60 a year, two per vehicle: the small gear on the output shaft of a camera head's pan and tilt motors. One part has to serve both places.

The shaft is 6 mm with a flat 2.5 mm from its centre. Measured from the lower face of the mating teeth, the shaft ends at 12 mm, and the flat runs the whole way. The mating gears are bronze, module 1, 20 degrees, with a 6 mm face: 54 teeth at 36 mm centres in one place, 96 teeth at 57 mm in the other. In the first place a frame passes over the shaft's end at 13.5 mm. In the second the shaft's end stands in a 15 mm hole, in a plate whose near face is at 7 mm; there the motor goes in and out with its gear on. Peak torque is 1.8 N m in both directions. It runs in the open in sea water, with no grease, and must come off for service.

Both centre distances give the same answer: 2 × 36 - 54 = 18 teeth, and 2 × 57 - 96 = 18.

At 1.8 N m the tooth force is 1.8 / 0.009 = 200 N, or about 200 / (6 × 0.31) = 108 MPa in the root. That is just over half of the 205 MPa at which 316 yields. This steel also runs well against bronze in sea water. The blank is turned, the bore broached and the teeth hobbed.

A set screw alone would slip under reversing torque, so the 6.04 mm bore has a flat of its own, 2.52 mm from the centre. Over the 12 mm length, less the lead-ins and the set screw's hole, the pressure at the flat's edge peaks near 200 MPa, just under the yield; a bore only as long as the teeth would nearly double it.

Beyond the 6 mm of teeth, a 12 mm hub makes up that length. It ends flush with the shaft and 1.5 mm under the frame, and has 1.5 mm of room all round in the plate's hole. An M3 set screw through the hub presses on the flat and only keeps the gear from sliding off.

The part in CadQuery (millimetres):

```python
"""Pinion. The flat in its bore carries the torque; the set screw keeps its place."""

import math
import cadquery as cq

LEAD_IN = 0.4
MODULE = 1
PINION_TEETH = 18
GEAR_W = 6
BACKLASH = 0.1


def polar(r, angle):
    return r * math.cos(math.radians(angle)), r * math.sin(math.radians(angle))


def teeth(count):
    """The outline of an involute spur gear, 20 degrees, with a tooth on +X."""
    pitch_r = MODULE * count / 2
    base_r, tip_r, root_r = pitch_r * math.cos(math.radians(20)), pitch_r + MODULE, pitch_r - 1.25 * MODULE

    def involute(r):
        a = math.acos(min(base_r / r, 1))
        return math.tan(a) - a

    def half(r):
        return math.degrees((math.pi * MODULE - BACKLASH) / (4 * pitch_r) + involute(pitch_r) - involute(r))

    step = 360 / count
    gear = cq.Workplane("XY").moveTo(*polar(root_r, -half(root_r)))
    for k in range(count):
        def at(r, side):
            return polar(r, k * step + side * half(r))

        if k > 0:
            gear = gear.lineTo(*at(root_r, -1))
        gear = (
            gear.threePointArc(at(pitch_r, -1), at(tip_r, -1))
            .lineTo(*at(tip_r, 1))
            .threePointArc(at(pitch_r, 1), at(root_r, 1))
        )
    return gear.close()


PINION_BORE_R, PINION_FLAT, MOTOR_FLAT = 3.02, 2.52, 2.5
HUB_R, HUB_CHAMFER = 6, 0.5
SET_SCREW, SET_SCREW_DEPTH, SET_SCREW_Z = 3, 4.5, 9

length = 12

hub = cq.Workplane("XY").circle(HUB_R).extrude(length).faces(">Z").edges().chamfer(HUB_CHAMFER)
pinion = teeth(PINION_TEETH).extrude(GEAR_W).union(hub)

# The round bore, with a lead-in at each end
mouth_r = PINION_BORE_R + LEAD_IN
lead_in = mouth_r - MOTOR_FLAT
round_bore = (
    cq.Workplane("XZ")
    .polyline([
        (0, 0),
        (mouth_r, 0),
        (MOTOR_FLAT, lead_in),
        (MOTOR_FLAT, length - lead_in),
        (mouth_r, length),
        (0, length),
    ])
    .close()
    .revolve(360, (0, 0), (0, 1))
)

# The bore with its flat on +X
flat_half = math.sqrt(PINION_BORE_R**2 - PINION_FLAT**2)
pinion_bore = (
    cq.Workplane("XY")
    .moveTo(PINION_FLAT, -flat_half)
    .threePointArc((-PINION_BORE_R, 0), (PINION_FLAT, flat_half))
    .close()
    .extrude(length)
)

# The set screw's hole, from the hub's side through the flat
set_screw = (
    cq.Workplane("YZ", origin=(HUB_R - SET_SCREW_DEPTH, 0, SET_SCREW_Z))
    .circle(SET_SCREW / 2)
    .extrude(SET_SCREW_DEPTH + 0.2)
)

result = pinion.cut(round_bore).cut(pinion_bore).cut(set_screw)
```
